In a robot's neck, two nylon bevel gears with belt pulleys turn freely on a cross axle. Each needs a bearing that also holds it against its thrust. Distances run along the axle from the neck's middle.

- Axle: 9.96 mm, ground stainless steel.
- Hub on the axle: reaches out to 13 mm.
- Gear: 13 mm bore, outer end at 41 mm.
- Ball bearing: face at 51 mm, flush with its block. Its inner ring is 12.5 mm outside; the outer ring begins at 13.1 mm.
- A sheet wall from 48 to 51 mm has an 18 mm hole.
- Loads: about 400 N radial from belt and teeth, 40 N of thrust outward.
- Slow, reversing turns; no regular greasing.
- 300 a year.

Nylon running straight on the axle would wear its bore and spoil the tooth mesh. A bronze sleeve pressed into the gear gives it a lasting bearing: 13.08 mm outside for the press, and reamed to 10 mm, which leaves 0.04 mm to turn on the axle. Over its 37.8 mm length, 400 N makes only 1.1 MPa. Bronze mustn't run dry, so the bore and both end faces are greased once, at assembly; with such slow turns and low pressure that grease stays in place.

Between hub and ball bearing there are 38 mm, so 0.2 mm of end play remains. A 16 mm collar begins where the gear ends and takes the thrust. It passes through the wall's 18 mm hole with 1 mm all round.

The last millimetre steps down to 12.4 mm, so it touches the ball bearing's inner ring only; the collar stays clear of the outer ring and its block.

Every diameter is turned and the bore reamed in one chucking, which keeps the gear true to the axle.

CAD program (build123d, mm):

```python
"""Gear bush. Its collar takes the gear's thrust, and passes it to the ball bearing's inner ring.

z runs outward along the axle from the bush's inner end, which lies 13.1 mm from the neck's middle with the end play shared equally.
"""

from math import cos, radians, sin, tan
from build123d import *

PULLEY_W = 14
PULLEY_OUT = 17
NECK_Y = 51
NECK_AXLE_D = 10
GEAR_BUSH_D = 13
SPIDER_D = 26
NECK_BELT_Y = NECK_Y - PULLEY_OUT


def outline(corners):
    """The face inside a list of corners. Radii that would run into each other shrink to fit."""
    spots, count = [Vector(c[0], c[1]) for c in corners], len(corners)
    legs = [(spots[k - 1] - spots[k], spots[(k + 1) % count] - spots[k]) for k in range(count)]
    halves = [radians(a.get_angle(b)) / 2 for a, b in legs]
    cuts = [c[2] / tan(half) if len(c) > 2 else 0 for c, half in zip(corners, halves)]
    runs = []
    for k, (at, (a, b), half, cut) in enumerate(zip(spots, legs, halves, cuts)):
        if cut:
            cut *= min(1, 0.98 * a.length / (cut + cuts[k - 1]), 0.98 * b.length / (cut + cuts[(k + 1) % count]))
            a, b = a.normalized(), b.normalized()
        runs.append([at + a * cut, at + (a + b).normalized() * cut * (1 - sin(half)) / cos(half), at + b * cut] if cut else [at])
    edges = []
    for run, following in zip(runs, runs[1:] + runs[:1]):
        edges += [Edge.make_three_point_arc(*run)] if len(run) > 1 else []
        edges.append(Edge.make_line(run[-1], following[0]))
    face = Face(Wire(edges))
    return face if face.normal_at().Z > 0 else -face


def turned(profile, at=Location(), mode=Mode.ADD):
    """Revolves a profile of (radius, z) corners."""
    add(at * Solid.revolve(Plane.XZ * outline(profile), 360, Axis.Z), mode=mode)


bore, r, collar, length = NECK_AXLE_D / 2, GEAR_BUSH_D / 2 + 0.04, NECK_BELT_Y + PULLEY_W / 2 - SPIDER_D / 2 - 0.1, NECK_Y - SPIDER_D / 2 - 0.2
with BuildPart() as p:
    turned([(bore, 0), (r - 0.5, 0), (r, 0.5), (r, collar), (8, collar), (8, length - 1), (6.2, length - 1), (6.2, length), (bore, length)])

result = p.part
```
